- Rocking arm that lifts a 10 g felt pen off the paper by at least 4 mm and lets it fall by weight.
- Datum: paper on the pen's axis, seen from the front. Left and right are the robot's own, so its left is on the viewer's right. The arm's plane is 18.3 ahead of the pen.
- Deck at z 31 to 34, open round the pen to 15.6 out on both sides, where the arm's middle hangs through. Left slot 18.6 to 39 out, 3.25 wide; right slot 37.3 to 51.3 out, 3.4 wide. The arm rocks on the left slot's outer end.
- Side walls 54.5 to 57.5 out, slots z 36 to 73.5: left 3.25 wide, right 4.
- Servo horn: centre 29.4 right, z 40; hub radius 3.5, tip radius 2 at 14 from the centre, swinging from level inward to upright.
- Pen cradle: four legs 3.3 x 3, centred 4.65 out at z 17.8 and 47.2; a tongue 3 x 16 at z 32.5. An M3 screw between each pair of legs sets it.
- A rubber ring pulls the pen forward with 6 N.
- It must not climb out of its slots. 3,000 a year.

Weight does the lowering, so the arm must run free: 3 mm MDF, laser-cut, loose in four slots and without a pin.

A notch 39 mm left of the pen sits on the deck's edge, and a tongue beside it dips into the left slot. On the right an arch at z 47 spans the horn. With the horn level the arch is 3.5 mm above its hub, so only the paper carries the pen. With the horn upright the arm stands at 7.4 degrees and the nib is 5.3 mm up.

The right leg's outer edge is an arc of 90.05 mm about the notch. It therefore keeps 0.25 mm from the slot's end at every angle. A 1.3 mm barb meets the deck's underside at 9 degrees, before the arm can leave a slot.

The cradle slides with 0.2 mm of play. Each M3 screw forms its thread in a 2.5 mm hole, with 1.4 mm of board left beside the thread. That is thin, but each screw carries only 3 N. Hooks above and below the arm and a tab opposite hold the ring.

The model, in build123d:

```python
"""Pen arm, level, seen from the front: x runs to the robot's left, y up from the paper (the brief's z), z forward."""

from math import asin, cos, degrees, hypot, radians, sin
from build123d import *

T = 3  # white-faced MDF
PLAY = 0.4  # running slots
END_PLAY = 0.2  # along a tab
SHAFT_OFFSET = 8
WHEEL_D = 81
AXLE_Z = WHEEL_D / 2
BASE_MID = AXLE_Z - SHAFT_OFFSET
BASE_TOP = BASE_MID + T / 2
ARM_LEFT_SLOT, ARM_RIGHT_SLOT = (18.6, 39), (37.3, 51.3)
PIVOT_U = ARM_LEFT_SLOT[1]  # it rocks on the outer end of the base's left slot
LIFT_STOP = 9
ARM_END, ARM_WIDE_END = 56.5, 57.3
ARM_MID_Z = 32.5
BLOCK_HALF, BLOCK_H = 9.3, 39
BAND_SEAT, BAND_HOOK, BAND_HOOK_U, BAND_TAB_U = 10.6, 16.7, (12.2, 15), 12
ARM_TONGUE_U, ARM_TONGUE_Z = (19, 20), (28, 30.8)
ARM_NARROW_Z, ARM_NARROW_RAKE, ARM_NECK_U = (39.5, 53), 1.8, 34.5
ARM_WIDE_Z, ARM_BACK_SAG = (36.8, 61), 2
LEG_U, LEG_FOOT_U = 37.6, 47.5
LEG_R = PIVOT_U + ARM_RIGHT_SLOT[1] - 0.25  # the leg's outer edge is an arc about the pivot
LEG_BARB, LEG_BARB_ARC = 1.3, 1.2  # meets the base's underside at LIFT_STOP, before the arm leaves a slot
LEG_BARB_DIP = LIFT_STOP + degrees(asin(T / LEG_R))
ARCH_Z, ARCH_KNEE_U, ARCH_END_Z, ARCH_R = 47, 20, 45.4, 2
JAW_PITCH = 29.4
JAW_HALF = 6.3
JAW_GAP = 6
SPINE_TONGUE_H = 16
SLIDE_FIT = 0.2
SCREW_PILOT = 2.5


def corners(sketch, *points):
    return [min(sketch.vertices(), key=lambda v: hypot(v.X - x, v.Y - y)) for x, y in points]


def row(count, pitch):
    return [(k - (count - 1) / 2) * pitch for k in range(count)]


def from_pivot(r, dip):
    """The arm's point at r from its pivot, dip degrees below level."""
    return PIVOT_U - r * cos(radians(dip)), BASE_TOP - r * sin(radians(dip))


top, foot = ARM_MID_Z + BLOCK_H / 2, ARM_MID_Z - BLOCK_H / 2
seat_up, seat_down = ARM_MID_Z + BAND_SEAT, ARM_MID_Z - BAND_SEAT
hook_up, hook_down = ARM_MID_Z + BAND_HOOK, ARM_MID_Z - BAND_HOOK
hook_in, hook_out = BAND_HOOK_U
saddle = BASE_TOP + PLAY
leg_top, leg_low = from_pivot(LEG_R, degrees(asin((BASE_TOP - ARM_WIDE_Z[0]) / LEG_R))), from_pivot(LEG_R, LEG_BARB_DIP)
with BuildPart() as arm:
    with BuildSketch() as face:
        with BuildLine():
            Polyline((-ARM_WIDE_END, ARM_WIDE_Z[1]), (-ARM_WIDE_END, ARM_WIDE_Z[0]), leg_top)  # wide end
            ThreePointArc(leg_top, from_pivot(LEG_R, 0), leg_low)  # leg
            Polyline(
                leg_low, from_pivot(LEG_R + LEG_BARB, LEG_BARB_DIP), from_pivot(LEG_R + LEG_BARB, LEG_BARB_DIP + LEG_BARB_ARC),  # barb
                (-LEG_FOOT_U, foot), (-LEG_U, foot),
                (-LEG_U, ARCH_Z), (-ARCH_KNEE_U, ARCH_Z), (-BLOCK_HALF, ARCH_END_Z),  # arch over the horn
                (-BLOCK_HALF, seat_up), (-BAND_TAB_U, seat_up), (-BAND_TAB_U, seat_down), (-BLOCK_HALF, seat_down),  # tab for the band
                (-BLOCK_HALF, foot), (BLOCK_HALF, foot),
                (BLOCK_HALF, seat_down), (hook_in, seat_down), (hook_in, hook_down), (hook_out, hook_down),  # lower hook
                (hook_out, saddle), (ARM_TONGUE_U[0], saddle), (ARM_TONGUE_U[1], ARM_TONGUE_Z[0]), (PIVOT_U, ARM_TONGUE_Z[1]),  # tongue
                (PIVOT_U, BASE_TOP),  # the notch on which it rocks
                (ARM_END, ARM_NARROW_Z[0]), (ARM_END - ARM_NARROW_RAKE, ARM_NARROW_Z[1]), (ARM_NECK_U, seat_up),  # narrow end
                (hook_out, seat_up), (hook_out, hook_up), (hook_in, hook_up), (hook_in, seat_up), (BLOCK_HALF, seat_up),  # upper hook
                (BLOCK_HALF, top))
            SagittaArc((BLOCK_HALF, top), (-ARM_WIDE_END, ARM_WIDE_Z[1]), ARM_BACK_SAG)
        make_face()
        fillet(corners(face, (-LEG_U, ARCH_Z)), ARCH_R)
        fillet(corners(face, (-LEG_U, foot), (-BLOCK_HALF, foot), (BLOCK_HALF, foot)), 1)
        with Locations((0, ARM_MID_Z)):
            Rectangle(T + SLIDE_FIT, SPINE_TONGUE_H + END_PLAY, mode=Mode.SUBTRACT)
        # Slots for the jaws' legs, and between them a pilot hole in which the M3 screw forms its thread
        with Locations(*[(0, ARM_MID_Z + z) for z in row(2, JAW_PITCH)]):
            Circle(SCREW_PILOT / 2, mode=Mode.SUBTRACT)
            with GridLocations(JAW_HALF + JAW_GAP / 2, 0, 2, 1):
                Rectangle(JAW_HALF - JAW_GAP / 2 + SLIDE_FIT, T + SLIDE_FIT, mode=Mode.SUBTRACT)
    extrude(amount=T)

result = arm.part
```
